- The top of a robot's round head.
- Datum: the head's axis, and a level plane on top of a 2 mm rubber seal. Inside the part, a lip on the seal rises 5 mm above that plane and locates the part; its outside leans in from 168 to 162 mm radius.
- Under the seal is the rim of a smoked visor, 174 mm outside radius, 3 mm thick, leaning inward at about 45°. The outline should run on smoothly from it.
- A satellite antenna lies below and must receive through the part. Cables reach to 30 mm below the datum.
- Somebody will press on it with 200 N.
- Rain must run off. Full sun, 0 to 40 °C; white.
- Room: 200 mm above the datum.
- 150 a year; it needn't come off for service.

The antenna rules out metal, and 150 a year rules out an injection mould for a piece 346 mm across. So it is vacuum formed in ABS and painted white, which also shields it from the sun.

The shape is a shallow dome, 39 mm high. It starts at 173 mm radius in line with the visor's slope and levels off at the top, so rain runs outward over the seam. The trimmed edge lies flat on the seal and is bonded there, with no screws in the weather.

The wall is 3 mm. Near the top the dome's radius is about 840 mm. A 200 N press at one point sinks it by roughly 0.4 × P·R / (E·t²) = 0.4 × 200 × 840 / (2,200 × 9) = 3.4 mm. That is more than the wall's thickness, and there a dome gives way more easily than this formula says. The one for deep dents gives (P·R / (1.9 × E·t^2.5))² = (200 × 840 / (1.9 × 2,200 × 15.6))² = 6.6 mm, so allow 7 mm. The cables are at least 30 mm below, even at the rim, so nothing is touched. The estimate should be tested on the first formed piece.

CAD program (FreeCAD, mm):

```python
"""Crown."""

import FreeCAD as App
import Part
from FreeCAD import Vector

WALL = 3
SEAM = 2
CROWN_PROFILE = [(192, 1408), (173, 1436), (158, 1449), (135, 1460), (103, 1468), (58, 1473), (0, 1475)]
VISOR_TOP = 1434
CROWN_Z = VISOR_TOP + SEAM


def spline(points, ways):
    """An edge through the points, with its two end directions."""
    curve = Part.BSplineCurve()
    curve.interpolate(Points=points, InitialTangent=ways[0], FinalTangent=ways[1])
    return curve.toShape()


def head_skin(profile, inset=0):
    """A head shell's curve (r, z), inset and revolved. The crown ends level."""
    points = [Vector(0, r, z) for r, z in profile]
    ways = [(points[1] - points[0]).normalize(), Vector(0, -1, 0)]
    curve = spline(points, ways)
    if inset:
        params = [curve.getParameterByLength(curve.Length * k / 30) for k in range(31)]
        points = [curve.valueAt(u) + Vector(inset, 0, 0).cross(curve.tangentAt(u)) for u in params]
        points[-1].y = 0  # the curve ends on the axis
        curve = spline(points, ways)
    sides = Part.makePolygon([points[-1], Vector(0, 0, points[0].z), points[0]])
    face = Part.Face(Part.Wire([curve] + sides.Edges))
    return face.revolve(Vector(0, 0, 0), Vector(0, 0, 1), 360)


def between(shape, z0, z1):
    """Trims to two heights."""
    return shape.common(Part.makeBox(1000, 1000, z1 - z0, Vector(-500, -500, z0)))


down = Vector(0, 0, -CROWN_Z)
crown = between(head_skin(CROWN_PROFILE).translated(down), 0, 100)
crown = crown.cut(head_skin(CROWN_PROFILE, WALL).translated(down))

result = crown
Part.show(result)
```
